- Carries and turns a driven wheel on a thrown tracked robot.
- Datum: the inboard flange face of the inner of two plain bushes, 10 mm bore. Distances run outboard.
- Bushes: the outer one's flange ends at 15 mm. End play must be limited there.
- Shaft seal: 10 mm bore, from 17.5 to 21.5 mm, fitted from the outboard end.
- Wheel core: a hexagonal hole 8.06 mm across flats, from 23 to 33 mm. An M8 washer follows; the wheel must come off without special tools.
- Motor side: a soft cross lies from -6.5 to -2.5 mm, 18.6 mm across, with arms 4 mm wide on a 10.6 mm centre. The motor's hub fills two opposite gaps; the other two are free. The housing bore here is 20 mm.
- Torque: 1.5 N m peak. Landing: 3.6 kN across the axle, acting at 16 mm.
- Wet and gritty outboard of the seal.
- 200 a year.

Torque enters at one end and leaves at the other, so I make the coupling half and the axle one piece. Two jaws 3.7 mm long are milled into a 19 mm head, and the head's back is the shoulder against the inner bush. No key or set screw is needed.

The journal is 10 mm. A groove at 15.6 mm takes a circlip over a 0.5 mm shim, with 0.2 mm of end play: 0.1 mm at the shim, and 0.1 mm that the 1 mm clip has in its 1.1 mm groove. Beyond the seal, the journal ramps down to 9.3 mm, so the seal's lip, on a fitting sleeve, slides over the hexagon's corners unharmed.

The hexagon is 8 mm across flats. The landing bends it most where it starts: 3,600 N x 7 mm / 53 mm³ = 475 MPa. That calls for a hardened steel, and the wet end for a stainless one: 420. It is turned, milled and drilled soft, then hardened, and the journal is ground. A 1.8 mm cross hole takes a spring cotter, which comes out by hand.

CAD program (CadQuery, mm):

```python
"""Drive axle. z runs outboard from the foot of the jaws, which is 2.5 mm inboard of the brief's datum.

Sizes that end in _Y count from the robot's middle; the datum is at 80.
"""

import math
import cadquery as cq

CORE_Y = 81.5
CORE_L = 29
NOSE_L = 2.5
COUPLING_D = 19
JAW_Y = 73.5
JAW_H = 3.7
JAW_IN_D = 10.6
SPIDER_ARM = 4
SPIDER_T = 4
AXLE_D, AXLE_BUSH_Y, AXLE_BUSH_GAP, AXLE_FLOAT, AXLE_SHIM = 10, 80, 1, 0.1, (10.1, 16, 0.5)  # the bushes stand apart, so both seat on their flanges
AXLE_BUSH = (10, 12, 7, 18)
SEAL_RAMP = 1.5
SEAL_RAMP_D = 9.3
HEX_Y = 103
HEX_AF = 8
AXLE_END_D = 7.8
AXLE_END_Y = 119
CLIP_GROOVE_W = 1.1
CLIP_GROOVE = {10: 9.6, 12: 11.5, 28: 29.4}
WHEEL_COTTER = 1.6
AXLE_FLANGE_Y, AXLE_BUSH_END_Y = JAW_Y + SPIDER_T, AXLE_BUSH_Y + 2 * AXLE_BUSH[2] + AXLE_BUSH_GAP
DRIVE_CLIP_Y = AXLE_BUSH_END_Y + AXLE_FLOAT + AXLE_SHIM[2]
WASHER_Y = CORE_Y + CORE_L + NOSE_L
WHEEL_COTTER_Y = WASHER_Y + 1.7 + WHEEL_COTTER / 2


def axle_z(y):
    return y - AXLE_FLANGE_Y


# (diameter, z) along the outside of the turned piece
DRIVE_AXLE = [
    (0, -JAW_H),
    (COUPLING_D, -JAW_H),
    (COUPLING_D, axle_z(AXLE_BUSH_Y)),
    (AXLE_D, axle_z(AXLE_BUSH_Y)),
    (AXLE_D, axle_z(DRIVE_CLIP_Y)),
    (CLIP_GROOVE[10], axle_z(DRIVE_CLIP_Y)),
    (CLIP_GROOVE[10], axle_z(DRIVE_CLIP_Y) + CLIP_GROOVE_W),
    (AXLE_D, axle_z(DRIVE_CLIP_Y) + CLIP_GROOVE_W),
    (AXLE_D, axle_z(HEX_Y - SEAL_RAMP)),
    (SEAL_RAMP_D, axle_z(HEX_Y)),
    (SEAL_RAMP_D, axle_z(WASHER_Y - 0.3) - (SEAL_RAMP_D - AXLE_END_D) / 2),
    (AXLE_END_D, axle_z(WASHER_Y - 0.3)),
    (AXLE_END_D, axle_z(AXLE_END_Y) - 0.8),
    (AXLE_END_D - 2 * 0.8, axle_z(AXLE_END_Y)),
    (0, axle_z(AXLE_END_Y)),
]


def jaws():
    """Two opposite jaws of the coupling, which bear on the spider's arms."""
    middle = (SPIDER_ARM + COUPLING_D) / 2
    return (
        cq.Workplane("XY")
        .pushPoints([(-middle, middle), (middle, -middle)])
        .rect(COUPLING_D, COUPLING_D)
        .extrude(-JAW_H)
        .cut(cq.Workplane("XY").circle(JAW_IN_D / 2).extrude(-JAW_H))
    )


axle = (
    cq.Workplane("XZ")
    .polyline([(d / 2, z) for d, z in DRIVE_AXLE])
    .close()
    .revolve(360, (0, 0, 0), (0, 1, 0))
)

jaw_gaps = cq.Workplane("XY").circle(COUPLING_D).extrude(-JAW_H).cut(jaws())

hex_flats = (
    cq.Workplane("XY", origin=(0, 0, axle_z(HEX_Y)))
    .circle(AXLE_D)
    .polygon(6, HEX_AF / math.cos(math.pi / 6))
    .extrude(WASHER_Y - HEX_Y)
)

cotter_hole = (
    cq.Workplane("YZ", origin=(0, 0, axle_z(WHEEL_COTTER_Y)))
    .circle(WHEEL_COTTER / 2 + 0.1)
    .extrude(AXLE_D / 2, both=True)
)

result = axle.cut(jaw_gaps).cut(hex_flats).cut(cotter_hole)
```
